- The gripping face of a robot finger's last link. It touches the objects, so it should give way, grip and be replaceable when worn.
- Origin on the last joint's axis, z toward the tip, y toward the back of the finger.
- It sits on the link's hard back: a flat face at y = -0.5, from z = 10 to the tip at 32.9, with a square step at z = 10.
- The back's edge is 16.5 mm wide at z = 12.6 and draws in to a rounded tip. Pad and back must meet flush.
- Force: up to about 18 N on the tip, from any forward direction.
- Dry laboratory; 120 a year.

At 120 a year a simple two-part press mould is affordable, and moulded rubber gives a seamless gripping face.

The pad continues the oval of the hard back. At its fullest the whole fingertip is 16.5 by 14 mm, so the rubber is 6.5 mm deep there, enough to flatten against an object under 18 N. From there the ovals shrink steadily to the tip, with no edge that would catch or tear.

The back is one flat plane, 23 mm long, and the pad is widest there. The mould can therefore part on that plane and the pad lifts out without an undercut. The same flat is the glue face. The square end at z = 10 butts against the link's step, which sets the pad's position and takes the push along the finger. There are no pegs or inserts, so a worn pad can be peeled off and a new one bonded on.

The part in build123d (millimetres):

```python
"""Finger pad."""

from functools import cache
from build123d import *

class Finger:
    """Rows are z, width, front, back; the side outline is y, z."""

    name = "Finger"
    first, second, tip = 45, 25, 32.9
    width, tongue, middle_r, end_r = 18, 10, 8.05, 7.05
    curl_range, end_range = (0, 90), (0, 90)
    drive_r, end_drive_r, window, window_x = 7, 5.8, 3.6, 2  # tendon radii; half the middle link's passage, and where it begins
    rows = (-9, 15, -10, 10), (0, 20, -10.5, 10), (13, 19.6, -10.5, 9.4), (27, 18.6, -11, 9.2), (40, 16.6, -11, 9.6), (54, 16, -12, 12)
    side = (8.2, 0), (8.05, 45), (-5, 45), (-6, 38), (-10, 29), (-9.3, 23), (-9, 13), (-8.2, 0)
    middle_rows = (1, 16, -5, 7.6), (6, 16.4, -6.4, 7.9), (12.5, 17, -9.2, 7.5), (19, 16.4, -5.8, 7), (24, 16, -4.5, 6.6)
    tip_size = 16.5, 14
    first_pad, second_pad = (-7.4, 14, 32), (-6.2, 9.2, 16.2)  # the rubber's back face and its ends
    board, board_z, board_x, screw_z = (19, 10), 23, 5, 27.5
    sensor_leads = 16, 16, 55


def block(x, y, z, mode=Mode.ADD):
    """A box between the limits given, in the piece that is being built."""
    with Locations((sum(x) / 2, sum(y) / 2, sum(z) / 2)):
        Box(abs(x[1] - x[0]), abs(y[1] - y[0]), abs(z[1] - z[0]), mode=mode)


TIP_ROWS = (0, 0.94), (0.2, 1), (0.42, 0.97), (0.62, 0.88), (0.78, 0.75), (0.89, 0.58), (0.96, 0.38), (1, 0.12)  # share of the length, and of the girth
PAD_Y, PAD_START = -0.5, 3


@cache
def tip_skin(digit):
    start = digit.end_r + 0.5
    with BuildPart() as skin:
        for share, girth in TIP_ROWS:
            with BuildSketch(Plane.XY.offset(start + share * (digit.tip - start))):
                Ellipse(girth * digit.tip_size[0] / 2, girth * digit.tip_size[1] / 2)
        loft()
    return skin.part


def pad_room(digit, mode):
    block((-15, 15), (-15, PAD_Y), (digit.end_r + PAD_START, digit.tip + 1), mode)


@cache
def make_pad(digit):
    with BuildPart() as pad:
        add(tip_skin(digit))
        pad_room(digit, Mode.INTERSECT)
    return pad.part


result = make_pad(Finger)
```
